- Part of a spray booth's ceiling: it carries the lamps and closes part of the air chamber above.
- Datum: middle of its front edge, underside; x across, y to the rear.
- Side beams: inner faces 3,120 mm apart, M6 threads at y = 160 and 580, 25 mm up.
- Front: the next ceiling tray meets it at y = 0, with an edge 85 mm high. Rear: the bay ends at y = 740.
- Air chamber: its 2 mm rear wall stands at y = 736 to 738 and needs a joint along its foot.
- Four lamps of 3.5 kg below, at x = ±600, y = 200 and 500. Each has M4 screws 1,124 mm apart along x.
- A 10 mm fan cable passes at x = −12, y = 660.
- Air pressure above: 200 Pa.
- White underside, paint mist. 12 a year.

A flat sheet over 3 m long would hang like cloth, so the tray is folded up on all four sides. It is 2 mm DC01, 3,114 × 740, with upstands 85 high. The side upstands take the M6 screws, the front one meets its neighbour's edge for welding, and the rear one backs the air chamber's wall.

The width leaves 3 at each beam, filled by packers at the screws. Mastic seals the rest of the gap and the four open corners, 7.5 square, against paint mist. The four holes are 6.6 wide with 6 of travel along y, because beam and tray are both welded work.

Lamps, air pressure and own weight come to about 420 Pa. Over the 740 span the floor sags by 11 at most if its edges are taken as hinged. The lamps tolerate that.

Eight countersunk M4 rivet nuts hold the lamps flush with the ceiling. A 20 hole takes the cable in a grommet. White powder coating reflects the light.

The part in FreeCAD (millimetres):

```python
"""Lamp tray."""

import FreeCAD as App
import Part
from FreeCAD import Vector

Z = Vector(0, 0, 1)
CLEAR = {3: 3.4, 4: 4.5, 5: 5.5, 6: 6.6, 8: 9, 10: 11, 12: 13.5, 14: 15.5, 16: 17.5}  # ISO 273, medium
RIVET_NUT, NUT_HEAD = {4: (6, 9), 5: (7, 10), 6: (9, 13), 8: (11, 17), 10: (13, 20), 12: (16, 23)}, 1.5  # countersunk: hole, length as set; depth of the head
WIDTH, DEPTH, HEIGHT = 3200, 4900, 2800
WALL = 40  # depth of the wall frames
TOP_BEAM = (120, WALL, 3)
FIT_GAP = 3
FIT_SLOT = 6
LINE = 2000  # centre line of the conveyors
PORTAL = 1920
PORTAL_0, PORTAL_1 = LINE - PORTAL / 2, LINE + PORTAL / 2
FAR_JAMB = DEPTH - PORTAL_0
ROOF_T, ROOF_R, ROOF_Z, ROOF_SCREW_Z, ROOF_SCREW_IN = 2, 5, 2715, HEIGHT - TOP_BEAM[0] / 2, 160
ROOF_SEAMS = (WALL + 2, PORTAL_0, 2220, PORTAL_1, FAR_JAMB, DEPTH - WALL - 2)
LAMP_X = 600
LAMP_ROWS = (2420, 2720)
LAMP_SCREW = 562
ROOF_CABLE = (-12, 2880)
CABLE_HOLE = 20


def both(v):
    return -v, v


def slot(at, d, travel, depth):
    """A long hole along y, cut along x from the given place."""
    y, r = travel / 2, d / 2
    a, b, c, e = Vector(0, -y, -r), Vector(0, y, -r), Vector(0, y, r), Vector(0, -y, r)
    wire = Part.Wire([
        Part.LineSegment(a, b).toShape(),
        Part.Arc(b, Vector(0, y + r, 0), c).toShape(),
        Part.LineSegment(c, e).toShape(),
        Part.Arc(e, Vector(0, -y - r, 0), a).toShape(),
    ])
    return Part.Face(wire).extrude(Vector(depth, 0, 0)).translated(at)


def nut_hole(at, d, t):
    r = RIVET_NUT[d][0] / 2
    head = Part.makeCone(r + NUT_HEAD, r, NUT_HEAD, at)
    return head.fuse(Part.makeCylinder(r, t + 0.5 - NUT_HEAD, at + Z * NUT_HEAD))


def trough(width, length, high, r):
    """A block along y, centred on the origin, with its two long bottom edges rounded."""
    box = Part.makeBox(width, length, high, Vector(-width / 2, -length / 2, 0))
    edges = [e for e in box.Edges if e.CenterOfMass.z < 0.001 and abs(e.CenterOfMass.x) > 0.001]
    return box.makeFillet(r, edges)


def fold(width, length, high, t, r):
    """A sheet folded to a channel along y, with inside radius r."""
    inner = trough(width - 2 * t, length + 2, high, r).translated(Z * t)
    return trough(width, length, high, r + t).cut(inner)


ROOF_W = WIDTH - 2 * (WALL + FIT_GAP)


def roof_tray(length):
    high, bend = HEIGHT - ROOF_Z, ROOF_R + ROOF_T + 0.5
    sides = fold(ROOF_W, length - 2 * bend, high, ROOF_T, ROOF_R)
    ends = fold(length, ROOF_W - 2 * bend, high, ROOF_T, ROOF_R).rotated(Vector(0, 0, 0), Z, 90)
    tray = sides.fuse(ends).removeSplitter().translated(Vector(0, length / 2, 0))
    # each slot runs through both side walls
    holes = [slot(Vector(-ROOF_W / 2 - 1, y, ROOF_SCREW_Z - ROOF_Z), CLEAR[6], FIT_SLOT, ROOF_W + 2)
             for y in (ROOF_SCREW_IN, length - ROOF_SCREW_IN)]
    return tray.cut(holes)


def bay_length(k):
    return ROOF_SEAMS[k + 1] - ROOF_SEAMS[k]


LAMPS = [Vector(x, y - ROOF_SEAMS[2], 0) for x in both(LAMP_X) for y in LAMP_ROWS]
LAMP_HOLES = [Vector(x, 0, 0) for x in both(LAMP_SCREW)]
ROOF_GROMMET = Vector(ROOF_CABLE[0], ROOF_CABLE[1] - ROOF_SEAMS[2], 0)

part = roof_tray(bay_length(2))
part = part.cut([nut_hole(g + h, 4, ROOF_T) for g in LAMPS for h in LAMP_HOLES])
part = part.cut(Part.makeCylinder(CABLE_HOLE / 2, ROOF_T + 2, ROOF_GROMMET - Z))

result = part
Part.show(result)
```
